This inductor shapes the input current of a 750 W mains supply: 8.6 A rms at worst, and at least 550 µH unloaded.

Heights are from the top of the 1.6 mm circuit board.

- An insulating film lies 31.2 mm above and another 5.4 mm below. Stay at least 1 mm from both.
- The board's edge has a notch 21 mm wide and 21.3 mm long; the part stands there.
- The case side, with its film, is 22.6 mm from the notch's closed end.
- Solder holes lie beside the notch, 13 mm from its centre line and 12 mm apart, the first 4 mm out from the line of its closed end.
- It must not rock when the supply is handled.
- Cooling air passes along the case.
- 200,000 a year from a winding house.

The current calls for a core that tolerates DC bias, so this is a powder toroid of 27 mm, wound to 617 µH and taped. Wound, it is 33 mm across and 19 mm wide.

Standing on the board it would pass the 31.2 mm limit. It therefore hangs 3.3 mm below the board's top, through the notch. Its top is then at 29.7 mm, 1.5 mm under the upper film, and 2.1 mm remain below. At board level the ring is 19.8 mm wide, which fits the 21 mm notch.

A base plate 31 mm long bridges the notch and rests 5 mm on the board at each side. Both 1.1 mm leads are soldered on one side, so the plate is also glued to the board to stop rocking.

CAD program (FreeCAD, mm):

```python
"""Boost choke."""

import FreeCAD as App
import Part
from FreeCAD import Vector

PCB = 1.6
LEAD_OUT = 1.2
CHOKE_D = 33
CHOKE_W = 19
CHOKE_DROP = 3.3
NOTCH_W = 21
BOOST_LEADS = [(13, y, 1.1) for y in (6, -6)]


def wire(x, y, d, top):
    """Round lead, from under the main board up to a height above it."""
    return Part.makeCylinder(
        d / 2, top + PCB + LEAD_OUT, Vector(x, y, -PCB - LEAD_OUT)
    )


outer = CHOKE_D
bore = 5
width = CHOKE_W
base = (NOTCH_W + 10, CHOKE_W)
leads = BOOST_LEADS
lift = -CHOKE_DROP

start = Vector(0, -width / 2, outer / 2 + lift)
along = Vector(0, 1, 0)
choke = Part.makeCylinder(outer / 2, width, start, along).cut(
    Part.makeCylinder(bore / 2, width, start, along)
)
rims = [e for e in choke.Edges if isinstance(e.Curve, Part.Circle)]
choke = choke.makeFillet((outer - bore) / 5, rims)

plate = Part.makeBox(*base, 1.2, Vector(-base[0] / 2, -base[1] / 2, 0))
choke = choke.fuse(plate)
for x, y, d in leads:
    choke = choke.fuse(wire(x, y, d, 1))

result = choke.removeSplitter()
Part.show(result)
```
